Three such jaws, 120° apart, slide 16 mm outward in a gripper and carry its fingers. Datum: axis and finger-face plane (z 0), closed.

- Finger: M10 screws at r 45 and 77, with 14 H7 sleeves 4 mm deep; 2,000 N at 72 mm, either way.
- Housing: T-slot 27 wide, then 40 wide from z 13 to 29; outer edge r 90.
- Wedge: slanted T-head 20 wide, 7.96 thick, on an 8 mm web, 39° from the axis. Its outer face meets z 22 at r 39.5; behind the head are 8.3 mm grooves.
- Centre cover: edge at r 35.5, underside at z 1.7.
- Switch cam: 14.9 wide, z 19.5 to 29, 13 long, outer face set from r 69 to 83. Its M4 spindle (z 24.5, 3.4 off centre) has a Ø7 x 2.4 collar from r 50.6 and pulls outward. An M3 lock screw pushes at r 55.
- Greased, dusty; 1,500 a year.

The jaw slides under load on its flange and on the wedge, so it is 16MnCr5, milled from flat bar, case-hardened and ground. The flange is 39.94 mm wide, 0.06 mm under its slot. The neck is 26 mm wide and stays clear of the housing. Undercuts beside the neck let the grinding wheel run out.

The inner end stops at r 12.5, where neighbouring flanges clear each other by 1.7 mm when closed. There the face steps back to z 2 and passes under the centre cover with 0.3 mm to spare.

Two lips 8 mm thick close round the wedge's web. The slot behind them is 22 mm wide, so its R1 corners clear the 20 mm head.

A 15 mm wide channel in the back holds the cam. At its end a 2 mm yoke takes the spindle's pull. The inner finger thread is blind because the wedge slot lies close by; the outer one runs into the channel.

The part in CadQuery (millimetres):

```python
"""Base jaw. Origin: where the plane of its finger face meets the gripper's axis, when closed."""

from math import cos, radians, sin, tan
import cadquery as cq

PISTON_STROKE = 20
RAMP = 39  # steep enough for the jaw's stroke plus the hook's backlash
GUIDE_PLAY = 0.06
BREAK = 0.3
SLOT_W = 40
LIP_Z = 13
SLOT_Z = 29
JAW_W, JAW_IN_R, JAW_OUT_R, JAW_EDGE, BACK_EDGE = 26, 36, 86, 0.4, 0.8
UNDERCUT_W, UNDERCUT_DEPTH = 1, 0.7  # run-out for the grinding wheel beside the neck
NOSE_R, NOSE_Z = 12.5, 2  # runs in a way under the centre cover
FINGER_R = (45, 77)
SLEEVE_D, SLEEVE_DEPTH, FINGER_THREAD_Z, FINGER_DRILL_Z = 14, 4, 17, 20.5  # H7 seats for centring sleeves, over M10
CHANNEL_W, CHANNEL_Z = 15, 19.5
CHANNEL_R, CHANNEL_CORNER, YOKE_T, COLLAR_ROOM = 55, 2.5, 2, 0.1
TIP_Z = NOSE_Z + PISTON_STROKE  # open, it is level with the jaws' noses; closed, it is still hooked 7 deep
HOOK_R = 39.5
HOOK_T = 8
HOOK_W = 20
WEB_W = 8
LIP_T = 8
HOOK_ROOT = 1
HEAD_SLOT_W, WEB_SLOT_W = HOOK_W + 2 * HOOK_ROOT, WEB_W + 2 * HOOK_ROOT
CAM_AXIS_Z = 24.5
CAM_HOLE_Y = 3.4
SPINDLE_M = 4
COLLAR_D = 7
COLLAR_T = 2.4
COLLAR_POCKET_W = COLLAR_T + 2 * COLLAR_ROOM
COLLAR_POCKET_R, COLLAR_POCKET_Z = CHANNEL_R - YOKE_T - COLLAR_POCKET_W / 2, CAM_AXIS_Z - COLLAR_D / 2 - COLLAR_ROOM
YOKE_W = SPINDLE_M + 2 * COLLAR_ROOM
YOKE_Z = CAM_AXIS_Z - YOKE_W / 2
TAP_DRILL = {3: 2.5, 4: 3.3, 5: 4.2, 6: 5, 10: 8.5}
DRILL_POINT = 140


def ramp_plane(tip_z):
    """Square to a ramp: X is the normal of the head's outer face, Z runs along the ramp."""
    a = radians(RAMP)
    return cq.Plane(origin=(HOOK_R, 0, tip_z), xDir=(cos(a), 0, -sin(a)), normal=(sin(a), 0, cos(a)))


def point_length(d):
    return d / 2 / tan(radians(DRILL_POINT / 2))


def turned(profile):
    """A solid of revolution about Z from (radius, height) corners."""
    return cq.Workplane("XZ").polyline(profile).close().revolve(360, (0, 0, 0), (0, 1, 0))


def tapped_hole(m, thread, depth):
    drill = TAP_DRILL[m]
    return turned([(0, 0), (0, depth + point_length(drill)), (drill / 2, depth), (drill / 2, thread), (m / 2, thread), (m / 2, 0)])


back_z = SLOT_Z - GUIDE_PLAY / 2
length = JAW_OUT_R - NOSE_R
jaw = (
    cq.Workplane("YZ", origin=(NOSE_R, 0, 0))
    .moveTo(0, back_z / 2)
    .rect(JAW_W, back_z)
    .extrude(length)
    .moveTo(0, (LIP_Z + SLOT_Z) / 2)
    .rect(SLOT_W - GUIDE_PLAY, SLOT_Z - LIP_Z - GUIDE_PLAY)
    .extrude(length)
    .pushPoints([(side * (JAW_W + UNDERCUT_W) / 2, LIP_Z) for side in (1, -1)])
    .rect(UNDERCUT_W, 2 * UNDERCUT_DEPTH)
    .cutBlind(length)
)
jaw = jaw.faces(">Z").edges("|X").chamfer(BACK_EDGE)
jaw = jaw.cut(cq.Workplane("XY").box(2 * JAW_IN_R, SLOT_W, NOSE_Z, centered=(True, True, False)))
jaw = jaw.faces("<Z").edges().chamfer(JAW_EDGE)

# Slanted nose and T-slot for the wedge's head
head = cq.Sketch().push([(-HOOK_T / 2, 0)]).rect(HOOK_T, HEAD_SLOT_W).reset().vertices().fillet(HOOK_ROOT).reset()
t_slot = (
    cq.Workplane(ramp_plane(TIP_Z))
    .placeSketch(head)
    .extrude(2 * SLOT_Z, both=True)
    .moveTo(-(HOOK_T + LIP_T) / 2, 0)
    .rect(HOOK_T + LIP_T, WEB_SLOT_W)
    .extrude(2 * SLOT_Z, both=True)
    .moveTo(-HOOK_T - LIP_T - SLOT_W / 2, 0)
    .rect(SLOT_W, 2 * SLOT_W)
    .extrude(2 * SLOT_Z, both=True)
)
jaw = jaw.cut(t_slot)

# Finger holes: the inner one is blind, the outer one runs into the cam's channel
seats = cq.Workplane("XY").pushPoints([(r, 0) for r in FINGER_R]).circle(SLEEVE_D / 2).extrude(SLEEVE_DEPTH)
jaw = jaw.cut(seats).faces("<Z").edges("%CIRCLE").chamfer(BREAK)
jaw = jaw.cut(tapped_hole(10, FINGER_THREAD_Z, FINGER_DRILL_Z).translate((FINGER_R[0], 0, 0)))
jaw = jaw.cut(cq.Workplane("XY").moveTo(FINGER_R[1], 0).circle(10 / 2).extrude(SLOT_Z))

# The cam's channel; a yoke and a pocket at its end hold the spindle's collar
channel = (
    cq.Workplane("XY", origin=(CHANNEL_R, 0, CHANNEL_Z))
    .box(JAW_OUT_R, CHANNEL_W, SLOT_Z, centered=(False, True, False))
    .edges("|Z")
    .fillet(CHANNEL_CORNER)
)
channel_rim = cq.selectors.BoxSelector(
    (CHANNEL_R - 1, -CHANNEL_W / 2 - 1, back_z - 0.1), (JAW_OUT_R - 1, CHANNEL_W / 2 + 1, back_z + 0.1)
)
jaw = jaw.cut(channel).edges(channel_rim).chamfer(BACK_EDGE)
collar_pocket = (
    cq.Workplane("XY", origin=(COLLAR_POCKET_R, CAM_HOLE_Y, COLLAR_POCKET_Z))
    .slot2D(COLLAR_D + COLLAR_POCKET_W, COLLAR_POCKET_W, 90)
    .extrude(SLOT_Z)
)
yoke = cq.Workplane("XY", origin=(COLLAR_POCKET_R, CAM_HOLE_Y, YOKE_Z)).box(
    COLLAR_D, YOKE_W, SLOT_Z, centered=(False, True, False)
)
jaw = jaw.cut(collar_pocket).cut(yoke)

result = jaw
```
